Please design the piece that holds the two neck bearings of a humanoid exhibit under its shoulder deck.

Datum: the deck's top face on the neck's axis, z up. The deck is 6 mm thick, with a 38 mm bore and four M4 threads on a 49 mm circle at 45°. The bearings are sealed 6804 (20 x 32 x 7). The upper one is flush with the deck's top, and the lower one's outer face is at z -55. The shaft's gear and a circlip hold the inner rings from outside, so the outer rings need support only toward each other.

A gear motor of 36 mm diameter hangs from the deck 48 mm ahead of the axis. The plate on top of the spine starts 32 mm behind it.

Worst load: 100 N sideways on the head, 260 mm above the deck. The neck turns slowly, 80° each way. Ten pieces a year, used indoors.

Every working face is round and concentric, so this is a turned piece in aluminium 6061-T6.

With the bearings' centres 48 apart, the 100 N push gives 650 N on the upper bearing and 550 N on the lower. Both seats are 31.99 mm, a light press. The bore between them is 28, which leaves a 2 mm shoulder for each outer ring.

A 37.95 mm pilot centres the housing in the deck and leaves 3 mm of wall round the upper bearing. Below the deck the body is 40 mm, with 4 mm of wall round the lower one.

The flange is 58 mm across and 6 thick. Its edge lies 1 mm from the motor and 3 mm from the spine's plate, so it can't grow. Four 4.5 mm holes take M4 screws from below; tilting load puts about 310 N on the worst of them, when the push comes in line with it. Seat mouths and pilot are chamfered for assembly.

The model, in CadQuery:

```python
"""Neck housing."""

import math
import cadquery as cq

CLEARANCE = {3: 3.4, 4: 4.5, 5: 5.5, 8: 9}
DECK_T = 6
NECK_BEARING = (20, 32, 7)
SEAT_PRESS = 0.01
HOUSING_L, HOUSING_D, HOUSING_FLANGE, HOUSING_PILOT, HOUSING_BOLTS, HOUSING_BORE, HOUSING_FLANGE_T = 55, 40, 58, 38, 49, 28, 6


def polar(radius, *angles):
    return [(radius * math.cos(math.radians(a)), radius * math.sin(math.radians(a))) for a in angles]


def housing_screws():
    return polar(HOUSING_BOLTS / 2, 45, 135, 225, 315)


seat, wide = NECK_BEARING[1] - SEAT_PRESS, NECK_BEARING[2]
under, foot = -DECK_T - HOUSING_FLANGE_T, -HOUSING_L
pilot = (HOUSING_PILOT - 0.05) / 2
housing = (
    cq.Workplane("XZ")
    .polyline([(seat / 2 + 0.3, 0), (pilot - 0.5, 0), (pilot, -0.5), (pilot, -DECK_T), (HOUSING_FLANGE / 2, -DECK_T), (HOUSING_FLANGE / 2, under), (HOUSING_D / 2, under),
               (HOUSING_D / 2, foot + 0.5), (HOUSING_D / 2 - 0.5, foot), (seat / 2 + 0.3, foot), (seat / 2, foot + 0.3), (seat / 2, foot + wide), (HOUSING_BORE / 2, foot + wide),
               (HOUSING_BORE / 2, -wide), (seat / 2, -wide), (seat / 2, -0.3)])
    .close()
    .revolve(360, (0, 0, 0), (0, 1, 0))
)
screws = (
    cq.Workplane("XY", origin=(0, 0, under))
    .pushPoints(housing_screws())
    .circle(CLEARANCE[4] / 2)
    .extrude(HOUSING_FLANGE_T)
)

result = housing.cut(screws)
```
